We need the piece that joins a bag gripper to its robot. Take the centre of the gripper's top plate, upper face, as datum. That plate is 8 thick, with an 80 bore, six 11 holes on a 125 circle starting at 30°, screwed from below, and a slot for a 6 dowel at 0° on the same circle.

The robot's flange has an 80 recess, six M10 threads on a 125 circle starting at 0° and a 10 dowel hole at 90°. Its bolts must go in from the gripper's side. The wrist is wide and must pass over units 90 high on the plate. Stay within 180 diameter; thin cables also pass about 50 from the centre, 25 to 50 above the plate. A pressure switch reaches in at about 70°: its body, 16 across, comes to 78 from the centre, 16 to 32 above the plate, and its thinner end to 71 from the centre, 19.5 to 28.5 above the plate.

Gripper and bag weigh 120 kg and are moved at 0.3 g: 1530 N pull and 200 N m of tilt. Dusty hall. 60 a year.

Two flanges and a tube between them do the job, so I turn it from a 6061-T6 billet in two chuckings and mill the hole patterns. It is 95 high, which carries the wrist 5 over the tallest unit.

Both flanges are 150 across, with a 5 high spigot of 79.96 for the 80 seats. The lower one is 18 thick and tapped M10 right through; the upper is 15 with 11 clearance holes. The dowels are pressed in: 6 below, 10 above. The lower flange stops 3 short of the pressure switch's body and lies 1.5 under its end, so it can grow neither wider nor thicker there.

The waist is 84 across. That leaves 62 of height between the flanges to bring in the robot's bolts, about 11 beside their heads for a spanner, and room for the cables. A 72 bore takes out weight and leaves a 6 wall. Its section modulus is 26,800 mm³, so 200 N m gives 7.5 MPa and the pull 1 MPa more. It is anodised, with the fits masked.

The model, in FreeCAD:

```python
"""Wrist adapter."""

from math import cos, radians, sin

import FreeCAD as App
import Part
from FreeCAD import Vector

CLEAR = {4: 4.5, 5: 5.5, 6: 6.6, 8: 9, 10: 11, 12: 13}
PLAY = 0.04
TIGHT = 0.02
DOWEL = 6
FLANGE_D, FLANGE_PCD, SPIGOT_D, SPIGOT_H, ADAPTER_H = 150, 125, 80, 5, 95
WAIST_D, ADAPTER_BORE, FOOT_T, HEAD_T, FLANGE_DOWEL = 84, 72, 18, 15, 10


def half_section(points):
    """(radius, height) points, to be revolved about z."""
    corners = [Vector(r, 0, z) for r, z in points]
    return Part.Face(Part.makePolygon(corners + corners[:1]))


def ring(pcd, count, start=0):
    return [(pcd / 2 * cos(radians(start + 360 * k / count)), pcd / 2 * sin(radians(start + 360 * k / count))) for k in range(count)]


def level(points, z):
    return [(x, y, z) for x, y in points]


PZ = Vector(0, 0, 1)
MZ = Vector(0, 0, -1)


def drilled(shape, points, face, d, depth):
    """Holes that start at these points of a face that looks that way."""
    return shape.cut([Part.makeCylinder(d / 2, depth, Vector(*p), -face) for p in points])


PILOT_R = (SPIGOT_D - PLAY) / 2
ADAPTER = [(ADAPTER_BORE / 2, -SPIGOT_H), (PILOT_R - 1, -SPIGOT_H), (PILOT_R, 1 - SPIGOT_H), (PILOT_R, 0), (FLANGE_D / 2 - 1, 0), (FLANGE_D / 2, 1),
           (FLANGE_D / 2, FOOT_T), (WAIST_D / 2, FOOT_T), (WAIST_D / 2, ADAPTER_H - HEAD_T), (FLANGE_D / 2, ADAPTER_H - HEAD_T),
           (FLANGE_D / 2, ADAPTER_H - 1), (FLANGE_D / 2 - 1, ADAPTER_H), (PILOT_R, ADAPTER_H), (PILOT_R, ADAPTER_H + SPIGOT_H - 1),
           (PILOT_R - 1, ADAPTER_H + SPIGOT_H), (ADAPTER_BORE / 2, ADAPTER_H + SPIGOT_H)]

adapter = half_section(ADAPTER).revolve(Vector(0, 0, 0), PZ, 360)
adapter = drilled(adapter, level(ring(FLANGE_PCD, 6, 30), 0), MZ, 10, FOOT_T)  # tapped M10
adapter = drilled(adapter, [(FLANGE_PCD / 2, 0, 0)], MZ, DOWEL - TIGHT, FOOT_T)
adapter = drilled(adapter, level(ring(FLANGE_PCD, 6), ADAPTER_H), PZ, CLEAR[10], HEAD_T)
adapter = drilled(adapter, [(0, FLANGE_PCD / 2, ADAPTER_H)], PZ, FLANGE_DOWEL - TIGHT, HEAD_T)

result = adapter
Part.show(result)
```
